A silencer of about 3 kg lies in a sheet-metal air duct above a generator's alternator. It stands on two identical supports, one at each pair of posts under the duct; that makes 6,000 a year.

Work from the duct's centreline and the top of its floor. The silencer's underside is flat for 86 mm each side and sits 20.6 mm up; the support is welded to it. The silencer's rim, higher up, reaches 107 mm out. M6 screws come down from above, 121 mm each side, through the floor into nuts in the posts. On the floor between them lies an insulating mat, 154 mm wide and 10 mm thick, that must not be crushed. More mats line the duct's sides from 138 mm outward.

When the silencer goes in, it has to be shifted a millimetre or so to meet the exhaust port. Everything here is hot and vibrates at 25 and 50 Hz.

The support has to bridge the floor mat and still reach screws outside the silencer's rim, which makes it a hat. I fold it from a 40 mm strip of 2 mm DC01, with four bends and no welds of its own.

The legs stand 160 mm apart between their middles, 2 mm clear of the mat on each side. The hat is 20.6 mm high, so 8.6 mm of air remains between mat and strip. Its top lies wholly on the flat part of the silencer, where it is welded.

The flanges end 135 mm from the centreline, short of the side mats. Their holes are 9 mm for M6 screws, which lets the silencer shift 1.5 mm any way before tightening; the screws' 14 mm flanges still cover them. A spanner reaches the screws past the silencer's rim. Heat-proof paint goes on with the silencer's.

The model, in OpenSCAD:

```openscad
// Silencer foot.

$fn = 96;

T = 1.2;
POST_W = 40;
POST_HOLE = 121;
DUCT_FLOOR = 458;
CAN_Z = 545;
FOOT_T = 2;
CAN_DEPTH = 64;  // inside of a shell
CLEAR_8 = 9;  // clearance hole
BOTH = [-1, 1];
eps = 0.01;

m = FOOT_T / 2;
top = CAN_Z - CAN_DEPTH - T - (DUCT_FLOOR + T);
end = POST_HOLE + 14;

// centres of the bends
top_bend = [80 + m - 2 * FOOT_T, top - 2 * FOOT_T];
foot_bend = [80 - m + 2 * FOOT_T, 2 * FOOT_T];

// quarter and other arcs, from angle a to angle b
function arc(c, r, a, b) =
    let (n = ceil($fn * abs(b - a) / 360))
    [for (i = [0:n]) let (t = a + (b - a) * i / n) c + r * [cos(t), sin(t)]];

// inside and outside of the bends
half = concat(
    arc(top_bend, 2 * FOOT_T, 90, 0),
    arc(foot_bend, FOOT_T, 180, 270),
    [[end, FOOT_T], [end, 0]],
    arc(foot_bend, 2 * FOOT_T, 270, 180),
    arc(top_bend, FOOT_T, 0, 90)
);

module profile() {
    polygon(concat(
        half,
        [for (i = [len(half) - 1:-1:0]) [-half[i][0], half[i][1]]]
    ));
}

module foot() {
    difference() {
        rotate([90, 0, 90])
            linear_extrude(height = POST_W, center = true)
                profile();

        for (s = BOTH)
            translate([0, s * POST_HOLE, -eps])
                cylinder(d = CLEAR_8, h = FOOT_T + 2 * eps);  // wide, to set it to the exhaust port
    }
}

foot();
```
